One M8 countersunk screw keeps each flipper on a robot, and this piece passes its pull to the flipper's hub.

The hub's end face is the datum. It is 30 mm across with a square hole, 16 mm over the flats and 21 mm over the rounded corners. A 16.5 mm bore runs through the same hole and cuts a little into the flats; its chamfer opens it to 17.3 mm at the face. The shaft in that hole ends 1 mm below the face and has the M8 thread.

A snap-on cap covers the joint. It leaves a round space 28 mm across and 5.3 mm high above the face, and the screw head has to fit in there too. Tightening gives about 6 kN.

Crews undo the screw in the field, often wet and muddy. Make 600 a year.

The screw's head is far smaller than the hub's face and would sink partly into the square hole. The washer spreads its pull and hides the head as well.

It is 26 mm across, which leaves 1 mm all round inside the cap and reaches 2.5 mm past the square's corners. Less the edge chamfer and the hub's chamfered bore, about 234 mm² bears on the hub, so 6 kN gives some 26 MPa.

The M8 countersink is 4.5 mm deep, so a thickness of 5 mm takes the whole head flush, with 0.3 mm left under the cap.

Stainless 303 suits a wet joint that is opened often, and it turns well. Each washer is turned from bar, countersunk and parted off.

The part in build123d (millimetres):

```python
"""Pivot washer."""

import math
from build123d import *

PIVOT_SCREW = 8
PIVOT_WASHER_STEPS = [(26, 5)], [(9, 5)]
CLEARANCE = {3: 3.4, 4: 4.5, 5: 5.5, 6: 6.6, 8: 9}
DOWN = (Align.CENTER, Align.CENTER, Align.MAX)


def length(steps):
    return sum(step for _, step in steps)


def outline(corners):
    """A face through corners (x, y), or (x, y, radius) where they are rounded."""
    face = Face(Wire.make_polygon([corner[:2] for corner in corners]))
    for x, y, *radius in corners:
        if radius:
            face = face.fillet_2d(radius[0], [face.vertices().sort_by_distance((x, y, 0))[0]])
    return face if face.normal_at().Z > 0 else -face


def stepped(steps, way, edge):
    """Points (radius, z) along steps (diameter, length); way is 1 outside and -1 in a bore.
    Corners that stand out are chamfered by edge, but not at a shallow groove, nor where the step is too small."""
    points, z = [], 0
    radii = [-way * math.inf, *(d / 2 for d, _ in steps), -way * math.inf]
    groove = lambda k: 0 < k <= len(steps) and way * radii[k] < min(way * radii[k - 1], way * radii[k + 1])
    for k, (d, step) in enumerate(steps, 1):
        cut = [edge * (way * (d / 2 - radii[n]) >= (5 if groove(n) else 2 * edge)) for n in (k - 1, k + 1)]
        points += [(d / 2 - way * edge, z), (d / 2, z + edge)] if cut[0] else [(d / 2, z)]
        z += step
        points += [(d / 2, z - edge), (d / 2 - way * edge, z)] if cut[1] else [(d / 2, z)]
    return points


def turned(outside, inside=(), edge=0.4, lead=None):
    """The half section of a turned piece, standing on z = 0, ready to revolve. A lead (rise, length) takes the first chamfer's place."""
    rim, r = stepped(outside, 1, edge), outside[0][0] / 2
    if lead:
        rim[:2] = [(r - lead[0], 0), (r, lead[1])]
    bore = stepped(inside, -1, edge) if inside else [(0, 0), (0, length(outside))]
    return Plane.XZ * outline(rim + bore[::-1])


def drill(d, depth):
    Cylinder(d / 2, depth, align=DOWN, mode=Mode.SUBTRACT)


def countersink(d, depth):
    """Clearance hole and seat for an ISO 10642 head."""
    drill(CLEARANCE[d], depth)
    Cone(CLEARANCE[d] / 2, 1.12 * d, 1.12 * d - CLEARANCE[d] / 2, align=DOWN, mode=Mode.SUBTRACT)


def facing(way, *points):
    """Places for holes that are drilled into a face which looks that way."""
    return Locations(*[Plane(origin=point, z_dir=way).location for point in points])


def top(z, points):
    return facing((0, 0, 1), *[(x, y, z) for x, y in points])


high = length(PIVOT_WASHER_STEPS[0])
with BuildPart() as washer:
    revolve(turned(*PIVOT_WASHER_STEPS), Axis.Z)
    with top(high, [(0, 0)]):
        countersink(PIVOT_SCREW, high)

result = washer.part
```
